We're after the floor of a U-shaped drawer that passes round a drain trap. 4,000 a year.

Datum: the middle of the drawer's front wall, on its inner face. The side walls' inner faces are 254 to each side, and the back walls' inner faces 336 behind. These and the front wall have a groove 9.5 high and 6 deep. The trap's recess is lined by two 15 thick walls. Their faces towards the contents are 75 to each side of the middle and carry the same groove. They run from 92 behind the datum to the drawer's rear, with square ends. Between them, its front face also at 92, stands a cross wall without a groove.

During assembly the floor has to slide in from the drawer's front, backwards along the recess walls' grooves. It carries 200 N, in damp air.

I cut it from 9 mm moisture-resistant MDF on the router, and varnish the cut edges against the damp. In a 9.5 groove that leaves half a millimetre for swelling and glue. Its outline is 519 x 347, so it reaches 5.5 into each 6 deep groove.

The cut-out is 139 wide, which gives the same 5.5 in the recess walls. It is open to the rear, so the floor slides on from the front. Its front edge stops against the cross wall.

A router leaves a radius in an inside corner, and the recess walls' square ends would foul it. So the cutter runs 5 past each side in a 10 wide relief. The relief ends 0.5 short of the wall's visible face, so it stays hidden.

The weakest part is the strip in front of the recess, 97.5 deep. If all 200 N lay on it and only the side walls held it, 200 x 0.508 / 8 = 12.7 N·m would give just under 10 MPa. MDF bears over 20, and the front groove helps as well.

The model, in FreeCAD:

```python
"""Notched bottom.

The origin is the middle of the 519 x 347 outline, on the floor's upper face:
168 behind the brief's datum. +Y points to the drawer's rear.
"""

import FreeCAD as App
import Part
from FreeCAD import Vector

WIDTH = 600
BOARD = 18
DEPTH = 435
INSIDE = WIDTH - 2 * BOARD
BUFFER_H = 2
SIDE_ROOM = 13  # the runner springs to any room from 12.7 to 13.2
WALL = 15
BOX_L = 366
BOX_IN = INSIDE - 2 * SIDE_ROOM - 2 * WALL
BOX_FRONT = -DEPTH - BUFFER_H
BOX_REAR, BOX_MID = BOX_FRONT + BOX_L, BOX_FRONT + BOX_L / 2
FLOOR = 9
TONGUE = 5.5
FLOOR_W, FLOOR_L = BOX_IN + 2 * TONGUE, BOX_L - 2 * WALL + 2 * TONGUE
NOTCH_W, NOTCH_Y, RELIEF = 120, -315, 10  # room for the trap; cutter relief in the bottom's corners
NOTCH_L = BOX_REAR - NOTCH_Y + WALL


def make_drawer_bottom():
    return Part.makeBox(FLOOR_W, FLOOR_L, FLOOR, Vector(-FLOOR_W / 2, -FLOOR_L / 2, -FLOOR))


width, front = NOTCH_W + 2 * (WALL - TONGUE), NOTCH_Y - WALL - BOX_MID
x, r = width / 2, RELIEF / 2
front_left = Vector(-x, front, -FLOOR)
front_right = Vector(x, front, -FLOOR)
relief_right = Vector(x, front + RELIEF, -FLOOR)
rear_right = Vector(x, front + NOTCH_L, -FLOOR)
rear_left = Vector(-x, front + NOTCH_L, -FLOOR)
relief_left = Vector(-x, front + RELIEF, -FLOOR)
outline = Part.Wire([
    Part.LineSegment(front_left, front_right).toShape(),
    Part.Arc(front_right, Vector(x + r, front + r, -FLOOR), relief_right).toShape(),
    Part.LineSegment(relief_right, rear_right).toShape(),
    Part.LineSegment(rear_right, rear_left).toShape(),
    Part.LineSegment(rear_left, relief_left).toShape(),
    Part.Arc(relief_left, Vector(-x - r, front + r, -FLOOR), front_left).toShape(),
])
notch = Part.Face(outline).extrude(Vector(0, 0, FLOOR))

result = make_drawer_bottom().cut(notch)
Part.show(result)
```
